A tracked fire robot is craned from a spreader, and each of its two rear lifting points carries 7.3 kN straight up. The point sits on a painted frame tube of S235 steel, 50 x 50 x 3 mm, whose upper face rises toward the front at 27°; take as datum the spot on that face, on the tube's centreline, directly below the hook. It must accept a 3.25 t shackle (19 mm pin, 27 mm jaw, eyes 40 mm across) without the shackle touching the tube, it stays outdoors, and 50 are needed a year.

The eye itself is easy to make strong enough; the 3 mm tube wall under it is the weak place. I cut the eye from 12.7 mm S355 plate, which fits the 27 mm jaw, and weld it along the middle of a pad on the tube.

Its foot is 185 mm long. The load passes 20 mm from the foot's middle, so the worst end pulls with about 58 N/mm, which would bend the bare tube wall to roughly 200 MPa. A foot half as long would pull harder, with 70 N/mm, even if centred under the hook.

The tube yields at 235 MPa, so welded straight to it the eye would have a factor of only 1.2, where a lifting point needs at least 2. That is why it stands on a pad: 7.94 mm S355 plate, 38 x 200 mm, welded all round to the tube's upper face. The pad takes the pull out to the tube's side walls, 29 N/mm to each, and bends the tube wall to at most 29 × 4.5 / (3² / 6) = 87 MPa, a factor of 2.7.

The hole is 30 mm, loose enough to put the pin in with gloves. Its centre stands 36 mm above the datum, 24 mm square to the pad's sloping face, so under load the 20 mm radius of the shackle's eyes clears the pad, and the tube below it. At least 17 mm of plate remains above the hole: 7,300 N / (2 × 17 × 12.7) = 17 MPa in shear. The eye's outline is five straight cuts, with the foot following the slope, and the pad is a plain rectangle. Laser cutting needs no tool for 50 a year.

CAD program (CadQuery, mm):

```python
"""Lifting eye on its pad, in side view: x forward, y up, z through the plate. The brief's datum lies at (-690, 932, 6.35)."""

import cadquery as cq

T8, T13 = 7.94, 12.7
FRAME_TUBE = 50
COVER_LOW = 495
FRAME_LINE = ((-1005, COVER_LOW), (-1005, 745), (-490, 1005), (680, 1005), (1115, 750), (1115, COVER_LOW))
EYE_PLATE_AT = (-690, 964)
EYE_PAD = (200, 38)  # long, and as wide as the flat of the tube's upper face
EYE_HOLE = 30
Z = cq.Vector(0, 0, 1)


def make_lifting_eye():  # its pad takes the pull out to the tube's side walls
    a, b = (cq.Vector(*p) for p in FRAME_LINE[1:3])
    way = (b - a).normalized()
    up = Z.cross(way)
    a = a + up * (FRAME_TUBE / 2 + T8)  # along the pad's top
    foot = [a + way * ((x - a.x) / way.x) for x in (-755, -590)]
    x, z = EYE_PLATE_AT
    eye = (
        cq.Workplane("XY")
        .polyline([(p.x, p.y) for p in foot] + [(x + 10, z + 36), (x - 20, z + 36), (x - 34, z + 20)])
        .close()
        .moveTo(x, z + 4)
        .circle(EYE_HOLE / 2)
        .extrude(T13)
    )
    (long, wide), middle = EYE_PAD, (foot[0] + foot[1]) * 0.5
    half, down = way * (long / 2), up * -T8
    corners = (middle - half + down, middle + half + down, middle + half, middle - half)
    pad = (
        cq.Workplane("XY", origin=(0, 0, (T13 - wide) / 2))
        .polyline([(p.x, p.y) for p in corners])
        .close()
        .extrude(wide)
    )
    return eye.union(pad)


result = make_lifting_eye()
```
